Behind this panel are the lift, cables and boards of a clean-room wafer robot. It closes the front of the column, and service staff take it off from the front. Angles count forward from the column's left and right sides, heights from the top of the base.
- Two upright posts carry it, with outer faces on a radius of 120 mm. They end 25.7° ahead of the sides; between them nothing supports the panel.
- Each post has ten M3 threads, 5.5 mm deep, at 21°, from 24 mm up at 50 mm pitch. The screws are 5 mm long with 5.5 mm heads.
- The side panels end at 17.8°.
- A top plate of radius 123.4 mm lies 488 mm above the base. The panel and its screw heads (0.8 mm) must stay inside that radius.
- It is wiped with alcohol, and must shed no particles.
- Load: a hand leaning on it.
- Yearly need: 200.

A curved panel gets its stiffness from its shape, so 1 mm of stainless 304 is enough over the open arc between the posts. The panel spans 144°, less than half a circle, so it comes straight off to the front. Bare brushed stainless has no paint to chip and stands alcohol.

The blank is laser-cut flat with all twenty holes, about 303 mm wide, then rolled to an inside radius of 120 mm to lie on the posts. Its screw heads reach a radius of 121.8 mm, inside the top plate.

The edges lie at 18°, which leaves a hairline of 0.2° to the side panels. The hole line is then 6 mm from the edge. Holes of 3.4 mm give the M3 screws some play for the rolling's spread. At 487.6 mm high, the skin clears base and top plate by 0.2 mm each. A 5 mm screw through 1 mm of sheet leaves 4 mm in the post's thread.

The model, in FreeCAD:

```python
"""Front skin."""

import math
import FreeCAD as App
import Part
from FreeCAD import Vector

CLEAR = {1.6: 1.8, 2: 2.4, 2.184: 2.6, 3: 3.4, 4: 4.5, 5: 5.5, 6: 6.6}
SKIN_R, SKIN_T = 121, 1
INNER_R = SKIN_R - SKIN_T
FRAME_H = 488
SEAM_ANGLE, SCREW_ANGLE = 18, 21  # the front skin's edges and screws, ahead of the column's sides
SKIN_GAP = 0.2
SKIN_ROW = [24 + 50 * k for k in range(10)]  # above the base
UP = Vector(0, 0, 1)


def polar(r, angle):
    return r * math.cos(math.radians(angle)), r * math.sin(math.radians(angle))


def on_skin(angle, r, z):
    """A point at that angle ahead of the column's right side."""
    return Vector(*polar(r, -angle), z)


base = Vector(0, 0, SKIN_GAP)
height = FRAME_H - 2 * SKIN_GAP
skin = Part.makeCylinder(SKIN_R, height, base, UP, 180 - 2 * SEAM_ANGLE)
skin = skin.cut(Part.makeCylinder(INNER_R, height, base, UP))
skin.rotate(Vector(0, 0, 0), UP, SEAM_ANGLE - 180)

holes = []
for angle in (SCREW_ANGLE, 180 - SCREW_ANGLE):
    inward = on_skin(angle, -1, 0)
    holes += [Part.makeCylinder(CLEAR[3] / 2, 3, on_skin(angle, SKIN_R + 1, z), inward) for z in SKIN_ROW]

result = skin.cut(holes)
Part.show(result)
```
